Outer sleeve of a small tube furnace. It keeps fingers off a can at 325 °C and lets the heat out. Datum: mid-length of the sleeve; 0° points down to the stand. Sizes in mm.
- Can: Ø42, on the sleeve's axis, shedding about 70 W to room air. A plate of Ø57 on it, cut away 22 wide at the bottom, goes in from the front (+z) end and stops at z 68.
- End caps: shoulders Ø60, 154 apart, with spigots Ø57.6 × 8, relieved 0.8 deep at 18° for the sleeve's weld bead. One M3 screw each at 33.75°, 4.5 in from the end.
- Stand: a saddle of inner radius 30 that reaches 31° to either side, with M3 clinch nuts (hole Ø4.2) at 0°, z −27 and 0.
- Wiring: grommet for a Ø9 hole at 0°, z −13.5.
- It carries the head: 30 N down at either end.
- Wiped with ethanol when cold; 3,000 a year.

Heat and wiping both point to stainless steel 304. The sheet is 1 mm, punched flat, rolled to Ø60 and seam welded. Inside it is Ø58, which passes the Ø57 plate and leaves 8 mm of air round the can.

Air enters below and leaves above through 14 rows of 11 holes. At Ø5 they stop a finger, and together they open 154 × 19.6 = 3,000 mm², a tenth of the surface. Webs of about 7 mm between holes keep the sheet even when rolled.

The rows stop at 33.75° either side of the bottom. That strip is left for the wiring port, the two nut holes and the weld seam, where the sheet also takes the stand's load. The seam lies at 18°, where the caps are relieved and the plate is cut away for its bead; outside it is ground flush for the saddle. The cap screws have Ø3.4 holes in line with the first row.

The sleeve itself reaches about 110 °C by calculation, and bare steel that hot burns at a touch. So a hot-surface symbol 10 mm high is etched on top at each end, midway in the 14.5 mm clear of holes, and reads upright from the front. It is etched dark in the flat sheet, 0.1 deep: ethanol can't wipe it off as it could print, and 0.9 mm of steel stays under it.

The part in build123d (millimetres):

```python
"""Guard."""

from build123d import *

M3_CLEAR = 3.4
STEM_BACK = 13.5
PORT_D = 9
SADDLE_SCREWS = (-13.5, 13.5)
CLINCH_HOLE = 4.2
GUARD_D, GUARD_L, GUARD_T = 60, 154, 1
VENT_D, VENT_PITCH, VENT_COUNT, VENT_STEP = 5, 12, 11, 22.5
VENT_ROWS = [(k + 0.5) * VENT_STEP for k in range(1, 15)]  # the strip along the seam stays blank
CAP_Z = GUARD_L / 2
CAP_SCREW_ANGLE, CAP_SCREW_IN = VENT_ROWS[0], 4.5  # a screw from below holds, keys and earths each cap
MARK_Z, MARK_DEPTH = 69.75, 0.1  # hot-surface symbols, midway between the last holes and each end


def turned(*profile):
    """A round piece about z, from its (radius, z) outline."""
    with BuildPart() as p:
        with BuildSketch(Plane.XZ):
            with BuildLine():
                Polyline(*profile, close=True)
            make_face()
        revolve(axis=Axis.Z)
    return p.part


def ring(outer, inner, z0, z1):
    return turned((inner / 2, z0), (outer / 2, z0), (outer / 2, z1), (inner / 2, z1))


def radial(angle, z, radius):
    """A place on a tube about z, facing outward."""
    return Rot(0, 0, angle) * Pos(radius, 0, z) * Rot(0, 90, 0)


def hot_marks():
    """What is etched away on top: three waves over a bar in a triangle 10 high, upright from the front."""
    with BuildPart() as p:
        for z in (-MARK_Z, MARK_Z):
            with BuildSketch(Plane(radial(180, z, GUARD_D / 2))):
                Polygon((-5, -5.77), (5, 0), (-5, 5.77), align=None)
                Polygon((-4.5, -4.91), (4, 0), (-4.5, 4.91), align=None, mode=Mode.SUBTRACT)
                with Locations((-3.5, 0)):
                    Rectangle(0.5, 6.8)
                for a in (-1.65, -0.25, 1.15):
                    b = a + 0.5
                    with BuildLine():
                        ThreePointArc((-2.6, a), (-1.9, a + 0.3), (-1.2, a))
                        ThreePointArc((-1.2, a), (-0.5, a - 0.3), (0.2, a))
                        Line((0.2, a), (0.2, b))
                        ThreePointArc((0.2, b), (-0.5, b - 0.3), (-1.2, b))
                        ThreePointArc((-1.2, b), (-1.9, b + 0.3), (-2.6, b))
                        Line((-2.6, b), (-2.6, a))
                    make_face()
            extrude(amount=1, both=True)
        Cylinder(GUARD_D / 2 - MARK_DEPTH, GUARD_L, mode=Mode.SUBTRACT)
    return p.part


CLINCH_Z, CAP_SCREW_Z = [z - STEM_BACK for z in SADDLE_SCREWS], [end * (CAP_Z - CAP_SCREW_IN) for end in (1, -1)]

along = [(k - (VENT_COUNT - 1) / 2) * VENT_PITCH for k in range(VENT_COUNT)]
with BuildPart() as p:
    add(ring(GUARD_D, GUARD_D - 2 * GUARD_T, -CAP_Z, CAP_Z))
    for d, angles, places in ((VENT_D, VENT_ROWS, along), (PORT_D, [0], [-STEM_BACK]), (CLINCH_HOLE, [0], CLINCH_Z), (M3_CLEAR, [CAP_SCREW_ANGLE], CAP_SCREW_Z)):
        with Locations(*[radial(a, z, GUARD_D / 2) for a in angles for z in places]):
            Hole(d / 2, 3)
    add(hot_marks(), mode=Mode.SUBTRACT)

result = p.part
```
